Technicians pull a telecom power unit out of its shelf by this part. Annual need: 50,000. Datum in mm: x from the unit's left side, y back from its face, z up from its underside.

- Load: 120 N straight forward, even at the grip's free end.
- Finger room 15 behind the grip; at most 25 proud of the face; nothing beyond x = 130.
- Leave the fan guard free, up to x = 101, and the switch's front, above z = 46.
- Front panel: steel, back face y = 1.21, ending at x = 125 below z = 52.3 and at 127.5 above. The part may be joined to it, and should back it up near the lock.
- Lock sleeve through the panel: 4.3 across, at x = 122.5, z = 76.
- Side wall: inner face x = 116.38, front edge y = 4.4, top z = 81.5. M3 screws come through it at y = 13.5, z = 21, 34 and 76.6.
- Switch body behind the panel: x = 103 to 115.8, z = 47 to 67.
- Indoor use.

Bending in the leg sets the thickness. The hook's tip is at x = 106.5, 20.45 mm from the leg's middle. With a strip 33 mm wide and 1.9 mm thick, 120 N gives 120 x 20.45 / (33 x 1.9² / 6) = 124 MPa. DC01 steel may yield from 140 MPa, so it holds. Shallow ribs in leg and hook add stiffness.

The hook stands 19 mm proud and leaves 16.6 mm for fingers at its rib. Its tip corners are rounded to 7 mm.

The leg passes the panel's edge and turns into a foot that lies flat on the panel's back, for a laser weld. The foot reaches up to the lock and is notched round its sleeve.

Two tails then run back inside the side wall, where tapped collars take the three screws, so the pull goes into the case and not only through the weld. The gap between them, z = 42 to 70, leaves room for the switch.

The part is stamped and bent from one strip, and plated after welding.

CAD program (FreeCAD, mm):

```python
"""Handle. Hook, leg, a foot behind the ear, and two tails that are screwed inside the base's wall."""

import math

import FreeCAD as App
import Part
from FreeCAD import Vector

BODY_W = 118.5
BODY_H = 84
THIN, THICK, HANDLE_T = 0.91, 1.21, 1.9  # sheet: cover and rail; base, rear wall and panel; handle
HANDLE_R = 1
RIGHT = BODY_W - THIN
WALL_TOP = 81.5
M3 = 3
COLLAR_H = 1.2
COVER_Z = 76.6
TAIL_SCREW = (13.5, COVER_Z)  # through cover and wall, into the handle's upper tail
HANDLE_SCREWS = [(TAIL_SCREW[0], z) for z in (21, 34)]
PANEL_W = 127.5
EAR_END = 125
LOCK_AT = (122.5, 76)
HANDLE_IN = EAR_END + HANDLE_R  # inner face of the leg, which stands in a notch of the ear
HANDLE_Z, HANDLE_ROOT, HANDLE_FLARE = (9, 42), 52, 6
HANDLE_PROUD, HOOK_TIP, HOOK_R, HOOK_CORNER = 19, 106.5, 3.5, 7
FOOT_X, TAIL_END, UPPER_TAIL = (RIGHT - THICK + HANDLE_R, EAR_END), 19, (70, WALL_TOP)  # the foot backs the ear up to the lock
FOOT_NOTCH = (LOCK_AT[0] - 2.5, LOCK_AT[1] - 2.7)  # clears the lock's sleeve
RIB_W, RIB_H = 2, 0.5
LEG_RIB, HOOK_RIB = (-6.7, 9), (117, 6)  # middle and length; the rib stops short of the bend


def middle(span):
    return sum(span) / 2


def size(span):
    return span[1] - span[0]


def block(x, y, z):
    return Part.makeBox(size(x), size(y), size(z), Vector(x[0], y[0], z[0]))


def edge_at(shape, point):
    return min(shape.Edges, key=lambda edge: edge.CenterOfMass.distanceToPoint(point))


def rounded_rectangle(length, width, radius, z):
    x, y = length / 2 - radius, width / 2 - radius
    arcs = [
        Part.makeCircle(radius, Vector(cx, cy, z), Vector(0, 0, 1), start, start + 90)
        for cx, cy, start in ((x, y, 0), (-x, y, 90), (-x, -y, 180), (x, -y, 270))
    ]
    edges = []
    for i, arc in enumerate(arcs):
        edges.append(Part.makeLine(arcs[i - 1].Vertexes[-1].Point, arc.Vertexes[0].Point))
        edges.append(arc)
    return Part.Wire(edges)


def rib(length):
    base = rounded_rectangle(length + 2 * RIB_H, RIB_W + 2 * RIB_H, 2 * RIB_H, 0)
    top = rounded_rectangle(length, RIB_W, RIB_H, RIB_H)
    return Part.makeLoft([base, top], True, True)


half, (low, high) = HANDLE_T / 2, HANDLE_Z
leg, hook, foot, tail = HANDLE_IN + half, half - HANDLE_PROUD, THICK + half, RIGHT - THICK - half
flare = THICK - HANDLE_R

outline = [
    (HOOK_TIP, hook - half),
    (leg + half, hook - half),
    (leg + half, foot + half),
    (tail + half, foot + half),
    (tail + half, TAIL_END),
    (tail - half, TAIL_END),
    (tail - half, foot - half),
    (leg - half, foot - half),
    (leg - half, hook + half),
    (HOOK_TIP, hook + half),
]
profile = Part.makePolygon([Vector(x, y, low) for x, y in outline + outline[:1]])
handle = Part.Face(profile).extrude(Vector(0, 0, UPPER_TAIL[1] - low))

# bends: outer and inner corner of each, with the radius
for x, y, radius in (
    (leg + half, hook - half, HOOK_R + HANDLE_T),
    (leg - half, hook + half, HOOK_R),
    (leg + half, foot + half, HANDLE_R + HANDLE_T),
    (leg - half, foot - half, HANDLE_R),
    (tail - half, foot - half, HANDLE_R + HANDLE_T),
    (tail + half, foot + half, HANDLE_R),
):
    corner = Vector(x, y, middle((low, UPPER_TAIL[1])))
    handle = handle.makeFillet(radius, [edge_at(handle, corner)])

bend = HANDLE_FLARE * math.sqrt(0.5)
arc = Part.Arc(
    Vector(0, flare - HANDLE_FLARE, high),
    Vector(0, flare - HANDLE_FLARE + bend, high + HANDLE_FLARE - bend),
    Vector(0, flare, high + HANDLE_FLARE),
)
sides = Part.makePolygon([
    Vector(0, flare, high + HANDLE_FLARE),
    Vector(0, flare, BODY_H),
    Vector(0, -2 * HANDLE_PROUD, BODY_H),
    Vector(0, -2 * HANDLE_PROUD, high),
    Vector(0, flare - HANDLE_FLARE, high),
])
relief = Part.Face(Part.Wire([arc.toShape()] + sides.Edges)).extrude(Vector(2 * PANEL_W, 0, 0))
handle = handle.cut(relief)
handle = handle.cut(block((0, FOOT_X[0]), (0, TAIL_END), (high, UPPER_TAIL[0])))
for x, z in ((FOOT_X[1], HANDLE_ROOT), FOOT_NOTCH):
    handle = handle.cut(block((x, 2 * PANEL_W), (0, TAIL_END), (z, BODY_H)))
handle = handle.makeFillet(HOOK_CORNER, [edge_at(handle, Vector(HOOK_TIP, hook, z)) for z in HANDLE_Z])

for origin, along, normal, length in (
    (Vector(HANDLE_IN, LEG_RIB[0], middle(HANDLE_Z)), Vector(0, 1, 0), Vector(-1, 0, 0), LEG_RIB[1]),
    (Vector(HOOK_RIB[0], hook + half, middle(HANDLE_Z)), Vector(1, 0, 0), Vector(0, 1, 0), HOOK_RIB[1]),
):
    inside = rib(length)
    inside.Placement = App.Placement(origin, App.Rotation(along, normal.cross(along), normal, "ZXY"))
    outside = inside.translated(normal * -HANDLE_T)
    handle = handle.fuse(inside).cut(outside)

# tapped collars
screws = [Vector(RIGHT - THICK, y, z) for y, z in HANDLE_SCREWS + [TAIL_SCREW]]
inward = Vector(-1, 0, 0)
for screw in screws:
    handle = handle.fuse(Part.makeCylinder((M3 + HANDLE_T) / 2, HANDLE_T + COLLAR_H, screw, inward))
for screw in screws:
    handle = handle.cut(Part.makeCylinder(M3 / 2, HANDLE_T + COLLAR_H, screw, inward))

result = handle.removeSplitter()
Part.show(result)
```
